One side of a robot's forearm is open, so that the wrist motor's leads can be plugged and clipped. Close it. Datum: the wrist's bending axis on the forearm's flat seat; x toward the tool, in mm.

- The seat runs back to a step at x −175. Outside, the lid must carry on the forearm's form: 18 high at x −115, 14 at the axis, with a round end of radius 43.5.
- Threads in the seat: M3 at (−166, ±43.5), (−55, ±42.5) and (37, 0).
- Under it: the end of a motor, 30 across and 12 high, at x −135; a cable clip 11.6 high at x −50, and connectors 11.1 high near x −90. A loop of leads moves round the axis at a radius of about 25, up to 9.5 high.
- Coolant spray and short immersion, IP67; 0 to 45 °C.
- It is opened for service, and weight here costs payload.
- 400 a year.

The form is curved in every direction, which rules out bent sheet, and 400 a year doesn't pay for a die. So it is sand-cast in A356, open side up, and only faced, milled flat inside over the loop of leads, notched for the screw heads and drilled.

Weight and room both ask for a thin shell. At 3.5 mm the roof stands about 13 mm above the seat over the clip, which leaves some 1.5 mm; a much thicker wall would touch it. Over the loop of leads a roof left as cast would be tighter still. It comes down from 10.5 mm at the axis to about 9.6 mm at a radius of 25, so leads 9.5 mm high would have some 0.1 mm there, less than a casting holds, and would chafe. So the roof is milled flat inside, 10.4 mm above the seat, out to a radius of 29; that gives the leads 0.9 mm and leaves about 2 mm of wall at its edge, where it is thinnest.

Five M3 screws hold the cover. Their heads sit in pockets 7 mm wide that open to the edge, 4 mm above the seat. Bosses 15 mm wide keep 4 mm of metal beside each pocket. At the rear a 5.5 mm land gives the seal its width, and a 1 mm gap to the forearm's step absorbs the casting's tolerance.

With so few screws a hard gasket would leak between them. The seat is milled back 1 mm for sponge, except for a metal rest round each screw.

CAD program (build123d, mm):

```python
"""Forearm cover, as it lies on the forearm: the brief's datum is at (440, -46, 0), its y is z here, and the cover rises toward -y."""

import math
from bisect import bisect
from functools import cache
from itertools import accumulate
from typing import NamedTuple
from build123d import *

X = Vector(1, 0, 0)
Y = Vector(0, 1, 0)
J5_X = 440  # the wrist's bending axis, along the forearm
PITCH = {3: 0.5, 4: 0.7, 5: 0.8, 6: 1, 8: 1.25, 10: 1.5}
CLEAR = {3: 3.4, 4: 4.5, 5: 5.5, 6: 6.6, 8: 9, 10: 11}
HEAD = {3: 5.5, 4: 7, 5: 8.5, 6: 10, 8: 13, 10: 16}  # ISO 4762
SPONGE = 1
REST_RIM = 1
SEAM = 1  # gap where a cover's cast end meets a step
FAR_OFF = 700  # beyond every piece


def facing(at, way):
    """The plane through a point whose normal is way; its x lies along the link's x where it can."""
    way = Vector(way).normalized()
    side = Y if abs(way.X) > 0.7 else X
    return Plane(Vector(at), side - way * side.dot(way), way)


class Bolts(NamedTuple):
    """A set of screws. The spots lie on the face of the tapped piece, way points to the heads, grip is what they clamp."""
    m: int
    length: float
    grip: float
    way: Vector
    spots: list
    kind: str = "ISO4762"
    washer: float = 0

    @property
    def thread(self):
        return self.length - self.grip - self.washer + 2 * PITCH[self.m]

    @property
    def drilled(self):
        return self.thread + 2 * PITCH[self.m]

    def seen_from(self, place):
        plane = Plane(place)
        return self._replace(way=plane.to_local_coords(plane.origin + self.way), spots=[plane.to_local_coords(Vector(p)) for p in self.spots])


SIDE_DRAFT = math.tan(math.radians(1))  # both ways from y = 0
NOTCH_W = {3: 7, 4: 9, 8: 20}  # of the pockets for screw heads
NOSE_X = 191.5
FOREARM_X = NOSE_X + 1
FOREARM_ROWS = [(FOREARM_X, 56, -56, 56, 2), (215, 57.5, -56.2, 56.2, 2.3), (265, 61.5, -56.5, 56.5, 3.2), (325, 64, -55.5, 55.5, 3.9),
                (380, 63, -51, 51, 4.6), (425, 60.5, -44.6, 44.6, 5.4), (J5_X, 60, -43.5, 43.5, 5.5)]
PANEL_Y = 46
PANEL_X = 265
PANEL_WALL = 3.5
PANEL_NOTCHES = {side: [*[(x, way * z, 180 - 90 * way) for x, z in [(274, 43.5), *pairs] for way in (1, -1)], *tip]
                 for side, pairs, tip in ((-1, [(385, 42.5)], [(477, 0, 0)]), (1, [(350, 45), (415, 39)], []))}
PANEL_BOSS, PANEL_LAND = 15, 5.5  # round the screws, and at the rear edge
LOOP_FLAT = (29, 10.4)  # milled inside the roof, over the loop of leads: radius, and height above the seat
PANEL_BOLTS = {side: Bolts(3, 10, 4, Y * side, [Vector(x, side * PANEL_Y, z) for x, z, _ in PANEL_NOTCHES[side]]) for side in (1, -1)}


def block(x=(-FAR_OFF, FAR_OFF), y=(-FAR_OFF, FAR_OFF), z=(-FAR_OFF, FAR_OFF)):
    (x0, x1), (y0, y1), (z0, z1) = sorted(x), sorted(y), sorted(z)
    return Solid.make_box(x1 - x0, y1 - y0, z1 - z0, Plane((x0, y0, z0)))


def turned(profile, plane=Plane.XY):
    """A solid of revolution about the plane's normal, from (radius, height) corners."""
    corners = [plane.from_local_coords((r, 0, z)) for k, (r, z) in enumerate(profile) if (r, z) != profile[k - 1]]
    return Solid.revolve(Face(Wire.make_polygon(corners)), 360, Axis(plane.origin, plane.z_dir))


def prism(shape, plane, low, high):
    """A flat shape, laid on the plane and drawn out between two heights."""
    return Solid.extrude(plane.offset(low) * shape, plane.z_dir * (high - low))


def panel(width, height, radius, u=0, v=0):
    with BuildSketch() as shape:
        with Locations((u, v)):
            RectangleRounded(width, height, radius)
    return shape.face()


def one(shape):
    return max(shape.solids(), key=lambda s: s.volume)


def cut(*tools):
    add(list(tools), mode=Mode.SUBTRACT)


def passing(*sets, sunk=0, d=0):
    """Clearance holes, with counterbores that rise by sunk over the heads' seats."""
    tools = []
    for b in sets:
        r, wide = CLEAR[b.m] / 2, (d or math.ceil(HEAD[b.m] + 0.5)) / 2
        top = [(wide, b.grip), (wide, b.grip + sunk), (0, b.grip + sunk)] if sunk else [(0, b.grip)]
        tools += [turned([(0, -0.1), (r, -0.1), (r, b.grip), *top], facing(p, b.way)) for p in b.spots]
    return tools


def notch_shape(u, v, turn, width, length=24):
    with BuildSketch() as shape:
        with Locations(Location((u, v), turn) * Pos(length / 2, 0)):
            SlotCenterToCenter(length, width)
    return shape.face()


def notches(plane, rows, seat, bolts):
    """Pockets for screw heads that open toward the edge of a cover."""
    return [prism(notch_shape(*row, NOTCH_W[bolts.m]), plane, seat + bolts.grip, seat + 70) for row in rows]


def rests(rows, bolts):
    """Where a cast cover stands on metal: round each screw, and out to its edge."""
    return [notch_shape(*row, CLEAR[bolts.m] + 2 * REST_RIM) for row in rows]


def gasket_room(plane, rows, bolts):
    """What is milled off a cover's seat between its rests."""
    return prism(panel(2 * FAR_OFF, 2 * FAR_OFF, 1).cut(*rests(rows, bolts)), plane, 0, SPONGE)


def eased(rows, count):
    """Rows at even steps, on curves that pass through the given ones and never overshoot them."""
    rates = [[(v - u) / (b[0] - a[0]) for u, v in zip(a, b)] for a, b in zip(rows, rows[1:])]
    slopes = [rates[0], *([2 * p * q / (p + q) if p * q > 0 else 0 for p, q in zip(a, b)] for a, b in zip(rates, rates[1:])), rates[-1]]
    out = []
    for i in range(count):
        x = rows[0][0] + (rows[-1][0] - rows[0][0]) * i / (count - 1)
        k = min(bisect([r[0] for r in rows], x) - 1, len(rows) - 2)
        h = rows[k + 1][0] - rows[k][0]
        t = (x - rows[k][0]) / h
        out.append([(1 + 2 * t) * (1 - t) ** 2 * a + t * (1 - t) ** 2 * h * p + t * t * (3 - 2 * t) * b + t * t * (t - 1) * h * q for a, b, p, q in zip(rows[k], rows[k + 1], slopes[k], slopes[k + 1])])
    return out


def oval(x, half, low, high, n):
    """A full oval across x, in quarters; it leans in from the parting at y = 0 for draft. The first two lie above its middle."""
    mid, tall, lean = (low + high) / 2, (high - low) / 2, half * SIDE_DRAFT
    turns = [k * math.pi / 400 for k in range(201)]
    fine = [Vector(0, half * math.sin(t) ** (2 / n), (tall - lean * math.sin(t) ** (2 / n)) * max(math.cos(t), 0) ** (2 / n) * (k < 200)) for k, t in enumerate(turns)]
    run = [0, *accumulate((b - a).length for a, b in zip(fine, fine[1:]))]
    spots = [(bisect(run, s := run[-1] * k / 7) - 1, s) for k in range(1, 7)]
    points = [fine[0], *(fine[i] + (fine[i + 1] - fine[i]) * ((s - run[i]) / (run[i + 1] - run[i])) for i, s in spots), fine[-1]]
    quarters = []
    for sy, sz, order in ((-1, 1, -1), (1, 1, 1), (1, -1, -1), (-1, -1, 1)):
        ways = [Vector(0, sy, -sz * SIDE_DRAFT).normalized() * (order * run[-1] / 7), Vector(0, 0, -sz) * (order * run[-1] / 7)]
        quarters.append(Edge.make_spline([Vector(x, sy * p.Y, mid + sz * p.Z) for p in points][::order], ways[::order], parameters=list(range(8)), scale=False))
    return quarters


def closed(sections, end, half, axis):
    """A loft through the sections whose one end is rounded off by turning half of its outline about the axis."""
    tube = Solid.make_loft([Wire(s) for s in sections])
    lid = Face(Wire(sections[end])).center()
    faces = [f for f in tube.faces() if not (f.geom_type == GeomType.PLANE and (f.center() - lid).length < 0.1)]
    solid = Solid(Shell([*faces, *[Face.revolve(e, 180, axis) for e in half]]))
    return solid.fix() if solid.volume > 0 else Solid(Shell([-f for f in solid.faces()]))


def ovals(rows, wall):
    return [oval(x, half - wall, low + wall, high - wall, n) for x, half, low, high, n in eased(rows, 12)]


@cache
def forearm_skin(wall=0):
    sections = ovals(FOREARM_ROWS, wall)
    return closed(sections, -1, sections[-1][:2], Axis((J5_X, 0, 0), Y))


NEAR = facing((0, 0, 0), -Y)  # a link seen from the near side: (x, z)


@cache
def forearm_cover_body(stock=0):
    face, rear = -PANEL_Y + stock, PANEL_X + SEAM
    return one(forearm_skin() & prism(Face(Wire.make_polygon([(rear, face), (rear + 0.7, -80), (500, -80), (500, face)])), Plane.XY, -70, 70))


@cache
def forearm_cover_room(side=-1):
    bosses = [prism(notch_shape(*row, PANEL_BOSS), NEAR, 20, 80) for row in PANEL_NOTCHES[side]]
    return one((forearm_skin(PANEL_WALL) & block(x=(PANEL_X + SEAM + PANEL_LAND, 500), y=(-80, -32))).cut(*bosses))


@cache
def make_forearm_cover():
    with BuildPart() as cover:
        add(forearm_cover_body())
        cut(forearm_cover_room())
        cut(Solid.make_cylinder(*LOOP_FLAT, facing((J5_X, -PANEL_Y, 0), -Y)))
        cut(gasket_room(NEAR.offset(PANEL_Y), PANEL_NOTCHES[-1], PANEL_BOLTS[-1]))
        cut(*notches(NEAR, PANEL_NOTCHES[-1], PANEL_Y, PANEL_BOLTS[-1]))
        cut(*passing(PANEL_BOLTS[-1]))
    return cover.part


result = make_forearm_cover()
```
